- Soft tread of a guide roller on a floating pool robot. It rolls along tile or vinyl liner, so the hull never rubs.
- It sits on an acetal hub 36 mm across and 12.5 mm high. Round the hub runs a rib 1.6 mm high, from 4.5 to 7.5 mm above the lower face, with eight notches.
- The hub turns freely about a vertical axis. The tyre must not creep round it or climb off it.
- Worst knock: the loaded robot, 6 kg at 0.3 m/s, meets a wall on one roller.
- The tread must stand at least 3 mm outside the hub all round.
- Chlorinated water, sun and grit.
- 80,000 a year.

The tyre must be soft against liner and stay on a hub that it won't bond to. TPU doesn't stick to acetal, so I mould it straight over the hub and let the shape hold it. The TPU closes above and below the rib, which stops it climbing off, and fills the eight notches, which stops it turning. Overmoulding also saves stretching 80,000 tyres over a rib by hand.

The outside is 44 mm, which leaves 4 mm of TPU over the hub and 2.4 mm over the rib. The edges are rounded to 1.5 mm so that they don't cut into a liner. The tread has 48 shallow grooves, 0.6 mm deep, which run out through the rounded lower edge and stop 3 mm below the top. At the top, a groove 0.8 mm deep separates the tyre from the hub's rim.

CAD program (CadQuery, mm):

```python
"""Roller tyre."""

import cadquery as cq

ROLLER_D = 44
ROLLER_H = 12.5
HUB_D = 36
TREAD_RIBS = 48
TYRE_KEY, TYRE_KEY_Z, KEY_NOTCHES = 1.6, (4.5, 7.5), 8  # a notched rib round the hub keys the tyre both ways and against turning


def turned(profile):
    """The outline (radius, z) revolved about z."""
    return cq.Workplane("XZ").polyline(profile).close().revolve(360, (0, 0, 0), (0, 1, 0))


def make_roller_hub():
    """The hub's outside, which shapes the bore of the tyre."""
    r, (low, high) = HUB_D / 2, TYRE_KEY_Z
    hub = turned([(0, 0), (r - 0.1, 0), (r, low), (r + TYRE_KEY, low), (r + TYRE_KEY - 0.05, high), (r, high),
                  (r - 0.1, ROLLER_H), (0, ROLLER_H)])
    notches = (
        cq.Workplane("XY", origin=(0, 0, low))
        .polarArray(r + TYRE_KEY + 0.5, 180 / KEY_NOTCHES, 360, KEY_NOTCHES)
        .circle(2)
        .extrude(high - low)
    )
    return hub.cut(notches)


def make_roller_tyre():  # a seam runs round its top, next to the hub's rim
    r, hub, seam = ROLLER_D / 2, HUB_D / 2, ROLLER_H - 0.8
    tyre = (
        turned([(hub - 1, 0), (r, 0), (r, ROLLER_H), (hub + 1.2, ROLLER_H), (hub + 0.9, seam), (hub - 1, seam)])
        .edges(cq.selectors.RadiusNthSelector(-1))
        .fillet(1.5)
        .faces(">Z")
        .edges(cq.selectors.RadiusNthSelector(0))
        .fillet(0.6)
    )
    treads = (
        cq.Workplane("XY", origin=(0, 0, -1))
        .polarArray(r + 0.2, 0, 360, TREAD_RIBS)
        .circle(1.6 / 2)
        .extrude(ROLLER_H - 2)
    )
    return tyre.cut(make_roller_hub()).cut(treads)


result = make_roller_tyre()
```
